A clamp ring closes round a gear lever just below the knob. Its rear half is put on last, from behind, over two studs that are fixed in the front half.

Measured from the lever axis and the ring's top face, with x rearward and the split at x 0:
- Studs at y ±32.5, 7 mm deep: 8 mm across to x 12, then M5 to x 29. Self-locking nuts, 8 mm across flats and 6.2 mm high, pull 2.5 kN each.
- The studs also locate this half on the front one, which is 14 mm thick.
- One M6 draw screw at (38, 0) threads in and lifts with about 1 kN.
- Split collar inside: 56 mm shoulder to 2.9 mm deep, 52 mm neck to 9.6 mm, 55.4 mm lip to 12 mm; its 61 mm rim rests on top.
- The nuts are tightened with the ring on the lever.
- 30 a year.

Faces that butt make the closing force certain, so this half is clamped hard against the other and doesn't squeeze the collar. It is milled from 6061 plate, 14 mm thick.

Each stud hole has two steps. The first is 8 mm across and 13 mm deep and locates on the stud's body, 1 mm longer than the body so that the faces meet first. Then 5.5 mm clears the M5 thread as far as the nut seat at x 21. The seats are 12 mm across, which clears the nut's 9.2 mm corners, and they open through the slanted flanks for a tool from behind. An ordinary 8 mm socket is about 12 mm outside and may not enter, so the nuts need a slim one, 11.5 mm at most.

The outline tapers to a rounded point behind the single M6 thread. At the sides it stops at y ±38, which leaves only 1.5 mm outside the 8 mm holes. The 52 mm bore has 56 mm recesses, 3 mm deep above and 4.5 mm below, for the collar's shoulder and lip.

CAD program (FreeCAD, mm):

```python
"""Rear yoke. X runs rearward and Z up, from the point on the lever axis 71 mm above the ring's top face."""

import FreeCAD as App
import Part
from FreeCAD import Vector


def both_sides(points):
    """The points and their mirror images about the X axis, in order round an outline."""
    return [*points, *[(x, -y) for x, y in reversed(points) if y]]


CLEAR = {2.5: 2.9, 3: 3.4, 4: 4.5, 5: 5.5, 6: 6.6, 8: 9.0, 10: 11.0}
LEAD_IN = 0.5
DOWEL_D = 4
DOWEL_DEPTH = 6
CLAMP_SCREWS = both_sides([(-28, -32), (38, 0)])
YOKE_TOP, YOKE_T = -71, 14
YOKE_MID = YOKE_TOP - YOKE_T / 2
YOKE_BORE, YOKE_RECESS_D, YOKE_RECESS_DEPTH = 52, 56, 4.5
YOKE_SEAT_DEPTH = 3  # a like recess from above takes the collar's shoulder
REAR_YOKE_HALF_W = 38
YOKE_CORNER_R = 6
REAR_YOKE = both_sides([(0, -REAR_YOKE_HALF_W), (21, -REAR_YOKE_HALF_W), (47, 0)])
TIE_STUD_Y = 32.5
NUT_SEAT_X = 21
NUT_SEAT_D = 12
TIE_STUD_D = 8
TIE_STUD_M = 5
TIE_STUD_SHOULDER = 12


def level(z):
    return App.Placement(Vector(0, 0, z), App.Rotation())


def under(z):
    """The face that looks down at z; its Y runs against the piece's."""
    return App.Placement(Vector(0, 0, z), App.Rotation(Vector(1, 0, 0), 180))


def bored(shape, plane, points, d, depth):
    return shape.cut([
        Part.makeCylinder(d / 2, depth, Vector(x, y, -depth)).transformed(plane.toMatrix())
        for x, y in points
    ])


def sunk(shape, plane, points, d, bore):
    depth = (d - bore) / 2
    return shape.cut([
        Part.makeCone(bore / 2, d / 2, depth, Vector(x, y, -depth)).transformed(plane.toMatrix())
        for x, y in points
    ])


def seat(shape, plane, points, d, depth):
    """A fitting bore with its lead-in."""
    shape = bored(shape, plane, points, d, depth)
    return sunk(shape, plane, points, d + 2 * LEAD_IN, d)


def dowelled(shape, plane, points, d=DOWEL_D, depth=DOWEL_DEPTH):
    """A blind reamed hole, with the drill's run-out under it."""
    shape = seat(shape, plane, points, d, depth)
    return bored(shape, plane, points, d - 0.2, depth + 1)


def near(shape, points):
    """The yoke's upright edges at the points."""
    middles = [Vector(x, y, YOKE_MID) for x, y in points]
    return [e for e in shape.Edges if any((e.CenterOfMass - m).Length < 0.001 for m in middles)]


AXIS = [(0, 0)]


def yoke_blank(points):
    outline = Part.makePolygon([Vector(x, y, YOKE_TOP) for x, y in [*points, points[0]]])
    blank = Part.Face(outline).extrude(Vector(0, 0, -YOKE_T))
    blank = blank.makeFillet(YOKE_CORNER_R, near(blank, points[1:-1]))
    return bored(blank, level(YOKE_TOP), AXIS, YOKE_BORE, YOKE_T)


def yoke_face(x, way):
    """A face of the yoke that looks along X, with its origin at half height."""
    turn = App.Rotation(Vector(0, 1, 0), Vector(0, 0, way), Vector(way, 0, 0), "XYZ")
    return App.Placement(Vector(x, 0, YOKE_MID), turn)


TIE_STUDS = [(-TIE_STUD_Y, 0), (TIE_STUD_Y, 0)]

split = yoke_face(0, -1)
yoke = yoke_blank(REAR_YOKE)
yoke = bored(yoke, under(YOKE_TOP - YOKE_T), AXIS, YOKE_RECESS_D, YOKE_RECESS_DEPTH)
yoke = bored(yoke, level(YOKE_TOP), AXIS, YOKE_RECESS_D, YOKE_SEAT_DEPTH)
yoke = bored(yoke, level(YOKE_TOP), CLAMP_SCREWS[1:2], 6, YOKE_T)
yoke = dowelled(yoke, split, TIE_STUDS, TIE_STUD_D, TIE_STUD_SHOULDER + 1)
yoke = bored(yoke, split, TIE_STUDS, CLEAR[TIE_STUD_M], NUT_SEAT_X)
yoke = bored(yoke, yoke_face(NUT_SEAT_X, -1), TIE_STUDS, NUT_SEAT_D, NUT_SEAT_D)

result = yoke.removeSplitter()
Part.show(result)
```
